- Closes the underside of the plastic pod below each of a drone's motors.
- It also carries the motor's speed controller, 46 x 24 x 10 mm and 26 g, on thermal tape, and must take away its heat. The controller passes about 7.8 A at 52 V in hover.
- Datum: the rotor's axis. The pod's opening is a round recess of 58.6 mm, 1.5 mm deep, with a 54 mm hole behind it.
- Posts for 2.9 mm tapping screws stand 13 mm to each side along the arm and 20 mm to each side across it.
- Cooling air comes down through the pod and has to get out.
- Trainees remove it to reach the motor.
- 300 a year.

Heat settles the material. The pod is plastic, so the cover is the controller's main way to lose heat by conduction. A flat disc of 6061-T6 takes it up and gives it to the air outside.

The disc is 58 mm across and 1.52 mm thick, so it drops into the recess with 0.3 mm of play all round and lies practically flush. Laser cutting makes it complete, and anodising protects it.

The controller covers the middle 24 mm. Six slots, 14 x 2.2 mm, lie beside it, three on each side, and let the cooling air out. They end 6 mm short of the screws' centre lines. Four 3.4 mm holes take the tapping screws with some freedom for the printed posts.

The model, in build123d:

```python
"""Pod cover. Carries the speed controller and takes its heat."""

from build123d import *

M3_CLEAR = 3.4
COVER_D, COVER_T = 58, 1.52
COVER_SCREWS = [(x, y) for x in (-13, 13) for y in (-20, 20)]
CUT = Mode.SUBTRACT


def flat_piece(outline, holes, thickness):
    """A sheet with round holes, given as (points, diameter)."""
    with BuildPart() as sheet:
        with BuildSketch():
            add(outline)
            for points, d in holes:
                with Locations(*points):
                    Circle(d / 2, mode=CUT)
        extrude(amount=thickness)
    return sheet.part


with BuildSketch() as outline:
    Circle(COVER_D / 2)
    with Locations(*[(0, i * y) for y in (15.5, 20, 24.5) for i in (1, -1)]):
        SlotOverall(14, 2.2, mode=CUT)

result = flat_piece(outline.sketch, [(COVER_SCREWS, M3_CLEAR)], COVER_T)
```
